A slide moves back and forth by 15 mm and must pull component tape forward by one pitch each time, but leave it in place on the way back. This pawl sits on the slide and does the catching. It turns on a screw with a 4 mm shoulder that takes 2.1 mm of thickness. The tape runs past on edge, with 4 mm holes every 12.7 mm, against a wall 8.8 mm from the pivot that has a slot 4 mm high behind the holes. A leaf spring that drops into another of the holes keeps the tape from going back. On the other side, the slide's own wall is 7.5 mm from the pivot. A 3 mm spring presses toward the tape with 2 N, 10 mm ahead of the pivot and 1.7 mm above the pawl's underside. The slide pushes with 68 N at most. 2,000 a year.

The pawl is a flat lever, so at 2,000 a year it is laser-cut from 2 mm ground O1 stock, reamed for its pivot, then hardened against the wear of paper tape.

Its tooth stands 18 mm ahead of the pivot. The front face is square and pushes the hole's edge. Because the tape's resistance acts about 8.5 mm to the side of the pivot, it turns the tooth deeper into the hole: the harder the tape pulls, the better it holds. Shoulders on both sides of the tooth lie on the tape and stop it there. The tooth's back is a ramp, 1.5 mm high over 2 mm, so on the return it rides out against the 2 N spring.

A plain seat would not hold that spring's end: its axis lies only 0.3 mm below the top of the 2 mm edge, so it could slip off, and the tooth would then miss its hole. The seat therefore has a nib 0.9 mm wide and 1.5 mm long that enters the coil. The nib is as thick as the pawl, so the coil only goes over it when the two are in line: the slide's designer is asked to bring the spring's bore down by 0.7 mm, to the middle of the pawl's thickness. The coil then hangs 0.5 mm below the pawl, so the bore must run on as a groove in the slide's floor, as far as the spring seat.

At 2 mm thick the tooth has play in a 4 mm hole. Its root, 2.4 x 2 mm, shears at 14 N/mm² under 68 N. A heel and a horn meet the slide's wall and limit the swing to 12°.

CAD program (build123d, mm):

```python
"""Feed pawl. About its pivot. Its square tooth pushes the tape by a feed hole, as deep as its shoulders let it in, and rides back on its ramp; heel and horn end its swing."""

import math
from build123d import *

UP = (0, 0, 1)


def outline(plane, corners):
    """A sketch through corners (u, v), or (u, v, radius) where one is rounded."""
    with BuildSketch(plane) as sketch:
        Polygon(*[corner[:2] for corner in corners], align=None)
        for u, v, radius in (corner for corner in corners if len(corner) == 3):
            fillet(sketch.vertices().sort_by_distance((u, v, 0))[0], radius)
    return sketch.sketch


def prism(sketch, way, length, mode=Mode.ADD):
    extrude(sketch, length, dir=way, mode=mode)


def level(z):
    return Plane.XY.offset(z)


SHOULDER_SCREWS = {3: (4, 7, 1.8, 4.5), 6: (8, 13, 3.1, 7)}  # DIN 923: shoulder, head, its height, length of the thread
TOOTH = 2  # thickness of the pawl, and so of its tooth
PAWL_L = 18
PAWL_SHOULDER = 8.5
PAWL_TOOTH = 1.5
PAWL_LIFT = 12
PAWL_WALL = 7.5
PAWL_SPRING_AT = (-10, -1.5)
PAWL_NIB = (0.9, 1.5)  # width and length; it enters the spring's coil and keeps its end on the seat

face, shoulder, (x, seat), lift = -PAWL_L, -PAWL_SHOULDER, PAWL_SPRING_AT, math.radians(PAWL_LIFT)
horn = (PAWL_WALL - 15.5 * math.sin(lift)) / math.cos(lift)
nib = [(x + side * PAWL_NIB[0] / 2, seat + rise) for side, rise in ((1, 0), (1, PAWL_NIB[1]), (-1, PAWL_NIB[1]), (-1, 0))]
tooth = [(face - 3, shoulder), (face, shoulder), (face, shoulder - PAWL_TOOTH), (face + 0.4, shoulder - PAWL_TOOTH), (face + 2.4, shoulder), (face + 5, shoulder)]
with BuildPart() as pawl:
    prism(outline(level(0), [*tooth, (-3, -4.5), (4, -4.5, 3), (8, PAWL_WALL), (5, PAWL_WALL), (2, 4.5), (-4, 4.5), (x + 2, seat), *nib, (x - 2, seat), (-13.5, horn), (-15.5, horn), (face - 3, -5)]), UP, TOOTH)
    Hole(SHOULDER_SCREWS[3][0] / 2)

result = pawl.part
```
